Greased O-rings, 3.8 mm in bore and 1.9 mm in cord, form bridges in the throat of a hopper. A slow rotor with soft fingers breaks them up; this is its shaft piece. The datum is the gear motor's mounting face.
- The motor's shaft is 6 mm thick and ends at 21 mm, with a flat over its last 12 mm. A boss round it ends at 6 mm.
- The piece passes through a 14 mm reamed bore from 4 to 36 mm. The bore should let no ring through.
- Beyond lies the throat, with the belt's middle at 52 mm.
- Three 3 mm cords of polyurethane serve as fingers and reach out equally on both sides: one 45 mm long at 52 mm, two 31 mm long at 43 and 61 mm, square to the first. They must be replaceable.
- 30 rpm; 0.8 N m rated, 2.4 N m stalled.
- 2,000 a year.

Two diameters do the job. From 7 to 35 mm the piece is 13.6 mm thick and fills the bore with 0.2 mm a side, far less than a ring's cord. In the throat it thins to an 8 mm stem, which leaves more room for falling rings and ends at 65 mm, 2.5 mm past the last finger.

The fingers go right through the stem in 2.7 mm cross holes. A cord drawn in stretched swells again and grips if its hole is smaller than the cord, so it needs no screw or glue and can be pulled out when worn. A 3 mm hole would squeeze nothing, and a cord that is a little thin could drop out among the rings. Holes of 2.7 mm squeeze the cord by 0.3 mm, and stretched by a quarter it still goes in, at 3/√1.25 = 2.68 mm.

A 6 mm reamed hole, 14 mm deep, takes the motor's shaft. An M4 set screw at 15 mm bears on the middle of its flat.

At stall the stem sees 2,400/(π x 8³/16 - 2.7 x 8²/6) = 33 MPa at a cross hole, far below yield. I turn it from stainless 303, which cuts easily and can be washed, and cross-drill it in a jig.

The model, in FreeCAD:

```python
"""Stirrer. Its soft fingers rake 13 up into the hopper's throat, where a bridge would stand, wipe down the flanks and drop the rings 4 above the belt"""

import math
import FreeCAD as App
import Part
from FreeCAD import Vector

LEAD_IN = 0.5
BELT = dict(y=-140)
HOPPER_BLOCK = dict(y=(-195, -92))
STIRRER = dict(d=13.6, stem=8, beyond=13, cord=3, squeeze=0.3,  # the cross holes are smaller than the cord by the squeeze, so that they grip it
               fingers=((0, 45, 45), (-9, 31, -45), (9, 31, -45)))  # each: from the belt's middle, length, angle
GEAR_MOTOR = dict(shaft=(6, 21), flat=(5.5, 12), boss=(12, 6), plate=4)

STIRRER_MIDDLE = HOPPER_BLOCK["y"][1] + GEAR_MOTOR["plate"] - BELT["y"]  # from the gear motor's face
STIRRER_NECK = STIRRER_MIDDLE - 17
STIRRER_SCREW = Vector(0, 0, GEAR_MOTOR["shaft"][1] - GEAR_MOTOR["flat"][1] / 2)


def stirrer_profile():
    low, end = GEAR_MOTOR["boss"][1] + 1, STIRRER_MIDDLE + STIRRER["beyond"]
    r, stem_r, neck = STIRRER["d"] / 2, STIRRER["stem"] / 2, STIRRER_NECK
    chamfer, fillet = 1, 1
    corners = [(stem_r, neck + fillet), (stem_r, end - chamfer), (stem_r - chamfer, end), (0, end), (0, low),
               (r - LEAD_IN, low), (r, low + LEAD_IN), (r, neck - chamfer), (r - chamfer, neck), (stem_r + fillet, neck)]
    points = [Vector(x, 0, z) for x, z in corners]
    inset = fillet * (1 - math.sqrt(0.5))
    arc = Part.Arc(points[-1], Vector(stem_r + inset, 0, neck + inset), points[0])
    return Part.Face(Part.Wire(Part.makePolygon(points).Edges + [arc.toShape()]))


def stirrer_holes():
    low, (d, end) = GEAR_MOTOR["boss"][1] + 1, GEAR_MOTOR["shaft"]
    # A blind reamed hole has its pilot hole below it
    holes = [Part.makeCylinder(d / 2, end - low, Vector(0, 0, low)),
             Part.makeCylinder(d / 2 - 0.1, end - low + 0.6, Vector(0, 0, low)),
             Part.makeCylinder(4 / 2, STIRRER["d"] / 2 + 1, STIRRER_SCREW, Vector(0, 1, 0))]
    for aside, _, angle in STIRRER["fingers"]:
        along = App.Rotation(Vector(0, 0, 1), angle).multVec(Vector(1, 0, 0))
        start = Vector(0, 0, STIRRER_MIDDLE + aside) - along * STIRRER["stem"]
        holes.append(Part.makeCylinder((STIRRER["cord"] - STIRRER["squeeze"]) / 2, 2 * STIRRER["stem"], start, along))
    return holes


stirrer = stirrer_profile().revolve(Vector(0, 0, 0), Vector(0, 0, 1), 360)
for hole in stirrer_holes():
    stirrer = stirrer.cut(hole)

result = stirrer
Part.show(result)
```
